- Drives the first wheel of a small gearbox from a brushed motor.
- Datum: the motor's front face.
- Shaft: 1.5 mm steel, ending 5.35 mm above the datum. A fixed nose takes up the first 1 mm.
- Wheel: 53 teeth, module 0.3, 20°, shift −0.4, 0.04 mm of backlash already cut in. It is 9.45 mm away, from 3.55 to 4.35 mm above the datum. The ratio is 5.3:1.
- Surroundings: the motor goes in with its pinion on, through a round opening 4.7 mm across that is closed 5.65 mm above the datum.
- Load: 7.9 mN m at the current limit, and up to 17,200 rpm. Light grease.
- Quantity: 30,000 a year.

At 5.3:1 against 53 teeth, the pinion has ten. A shift of +0.4 avoids most of the undercut and matches the wheel's −0.4 at 9.45 mm. The tip is 3.84 mm, so it passes the opening with over 0.4 mm to spare all round.

The tooth force is 7.9 / 1.5 = 5.3 N. On the wheel's 0.8 mm face that is a unit load of 22 MPa, so brass is enough and steel would only cost more to cut.

The pinion is 2.2 mm long, well over the wheel's face, because the extra length grips the shaft. The bore is reamed to 1.48 mm, 0.02 mm tight, and 0.5 mm of brass remains under the tooth roots. Both ends of the bore are chamfered to start the press. The teeth aren't thinned, as the wheel already has the backlash.

The model, in build123d:

```python
"""Motor pinion. Z = 0 is its lower end, 3.15 mm above the motor's front face; its top is flush with the shaft's end."""

import math
from build123d import *

EDGE = 0.1
BACKLASH, STEEL_BACKLASH, BRASS_BACKLASH, PRESSURE_ANGLE = 0.04, 0.02, 0.03, 20
STAGES = [(0.3, (10, 0.4, 0), (53, -0.4, BACKLASH), 0.8), (0.3, (10, 0.4, 0), (48, -0.23, BACKLASH), 1.1),
          (0.4, (10, 0.4, STEEL_BACKLASH), (33, 0, BRASS_BACKLASH), 2.2), (0.5, (10, 0.4, STEEL_BACKLASH), (31, 0.3, BRASS_BACKLASH), 4.2)]
PINION = [dict(module=m, teeth=z, shift=x, backlash=b, pressure_angle=PRESSURE_ANGLE) for m, (z, x, b), _, _ in STAGES]
MOTOR_PINION_L = 2.2
MOTOR_PINION_BORE = 1.48
BASE = (Align.CENTER, Align.CENTER, Align.MIN)


def tip_d(gear):
    return gear["module"] * (gear["teeth"] + 2 + 2 * gear["shift"])


def tooth_gaps(module, teeth, shift, backlash, pressure_angle):
    """The gaps between involute teeth; a tooth stands on +X."""
    angle, pitch = math.radians(pressure_angle), module * teeth / 2
    base, root, past = pitch * math.cos(angle), pitch - module * (1.25 - shift), pitch + module * (1.05 + shift)
    thick = module * (math.pi / 2 + 2 * shift * math.tan(angle)) - backlash

    def flank(r, side):
        roll = math.acos(min(base / r, 1))
        half = math.pi / teeth - thick / (2 * pitch) - (math.tan(angle) - angle) + (math.tan(roll) - roll)
        return r * math.cos(half), side * r * math.sin(half)

    start = max(base, root)
    with BuildSketch() as gap:
        with BuildLine():
            for side in (1, -1):
                ThreePointArc(flank(start, side), flank(start + 0.45 * (past - start), side), flank(past, side))
                if root < base:
                    Line(flank(root, side), flank(base, side))
            ThreePointArc(flank(root, 1), (root, 0), flank(root, -1))
            ThreePointArc(flank(past, 1), (past, 0), flank(past, -1))
        make_face()
    return [gap.face().rotate(Axis.Z, (k + 0.5) * 360 / teeth) for k in range(teeth)]


def section(points):
    """Half the section of a turned piece, from (diameter, height) points."""
    with BuildSketch(Plane.XZ) as half:
        with BuildLine():
            Polyline([(d / 2, z) for d, z in points], close=True)
        make_face()
    return half.sketch


def through_bore(d, length):
    """A bore that is chamfered at both ends."""
    with BuildPart() as body:
        revolve(section([(0, 0), (d + 2 * EDGE, 0), (d, EDGE), (d, length - EDGE), (d + 2 * EDGE, length), (0, length)]), Axis.Z)
    return body.part


with BuildPart() as pinion:
    Cylinder(tip_d(PINION[0]) / 2, MOTOR_PINION_L, align=BASE)
    chamfer(pinion.edges().filter_by(GeomType.CIRCLE).sort_by(Axis.Z)[-1], EDGE)
    add(through_bore(MOTOR_PINION_BORE, MOTOR_PINION_L), mode=Mode.SUBTRACT)
    extrude(tooth_gaps(**PINION[0]), amount=MOTOR_PINION_L, dir=(0, 0, 1), mode=Mode.SUBTRACT)

result = pinion.part
```
